The deck ties together the top of a medical cart's frame and carries everything above it; 30 are needed a year, for indoor use with daily disinfectant. With x from the cart's middle and y back from the post line, it sits on four uprights at x ±160, y 89.5 and 413.5, and two posts at x ±168, y 0, all with M8 threads, and it carries four M6 spacers at x ±185, y 55 and 345, each pressing down with up to 250 N. Two cover brackets with M4 clearance holes stand on it at x ±197.3, y 373 and 417, cables pass through grommets for 32 mm holes at (178, 300), (-178, 300) and (-178, 150), and the surrounding covers leave room for x ±223 and y -21 to 441.

This is a flat plate with holes, so it is laser-cut from 5 mm aluminium, 434 x 457 mm with 12 mm corners. The laser leaves its cut edges square, and the rear one lies open under the bar by which the cart is pulled, where fingers reach it. All cut edges but those of the cable holes are therefore broken by 0.3 mm on both faces.

The rear spacers stand 73 mm from the nearest upright. If a strip 50 mm wide, less the upright's 9 mm hole, carries the bending, 250 N gives 250 × 73 / (41 × 5²/6) = 107 MPa, well below the yield of 6061-T6, so no folded rim is needed.

The uprights and posts get 9 mm holes and the spacers 6.6 mm, which leaves play to square the frame before tightening. The brackets' four M4 threads are cut straight into the plate: 5 mm is seven pitches, and no loose nuts have to be held from below. The three cable holes are plain 32 mm circles for the grommets. Their edges are only deburred: the grommets cover them, and catch 0.35 mm behind them, of which a break of 0.3 mm would leave 0.05 mm.

CAD program (CadQuery, mm):

```python
"""Deck."""

import math
import cadquery as cq

CLEAR = {2: 2.4, 3: 3.4, 4: 4.5, 5: 5.5, 6: 6.6, 8: 9, 12: 13}  # ISO 273
SIDES = (-1, 1)
DECK_Z, DECK_T, DECK_HALF, DECK_Y = 856, 5, 217, (-17, 440)
POSTS = [(s * 168, 0) for s in SIDES]
SHEET = 1.5
CABINET_Y = (78, 425)
BAR, UPRIGHT_X = 20, 160
UPRIGHT_Y = (CABINET_Y[0] + SHEET + BAR / 2, CABINET_Y[1] - SHEET - BAR / 2)
UPRIGHTS = [(s * UPRIGHT_X, y) for y in UPRIGHT_Y for s in SIDES]
SKIN = 3.5
CAP_HALF = 227
CAP_Z = (853, 956)
CAP_DRAFT = 1.5
CAP_SCREWS = ((371, 901, 6), (419, 877, 4))  # y, z, thread
BRACKET_HOLE = 26
SPACERS = [(s * 185, y) for y in (55, 345) for s in SIDES]
DECK_WAYS = [(178, 300), (-178, 300), (-178, 150)]
DECK_WAY_D = 32
EDGE_BREAK = 0.3  # fingers reach the rear edge under the pull bar

BRACKET_Y = (CAP_SCREWS[0][0] + CAP_SCREWS[1][0]) / 2


def wall_at(half, z0, draft, z):
    """Where the inside of a drafted cover lies at height z."""
    return half - SKIN / math.cos(math.radians(draft)) - (z - z0) * math.tan(math.radians(draft))


CAP_FEET_X = wall_at(CAP_HALF, CAP_Z[0], CAP_DRAFT, DECK_Z + DECK_T) - BRACKET_HOLE
CAP_FEET = [(s * CAP_FEET_X, BRACKET_Y + t * 22) for s in SIDES for t in SIDES]

result = (
    cq.Workplane("XY", origin=(0, DECK_Y[0], 0))
    .box(2 * DECK_HALF, DECK_Y[1] - DECK_Y[0], DECK_T, centered=(True, False, False))
    .edges("|Z")
    .fillet(12)
    .faces(">Z")
    .workplane(origin=(0, 0, 0))
    .pushPoints(UPRIGHTS + POSTS)
    .hole(CLEAR[8])
    .pushPoints(SPACERS)
    .hole(CLEAR[6])
    # both faces; the cable holes come after it, since their grommets snap behind a square edge, and so do the M4 threads, which swallow the break of their core holes
    .faces("|Z")
    .edges()
    .chamfer(EDGE_BREAK)
    .faces(">Z")
    .workplane(origin=(0, 0, 0))
    .pushPoints(DECK_WAYS)
    .hole(DECK_WAY_D)
    .pushPoints(CAP_FEET)
    .hole(4)
)
```
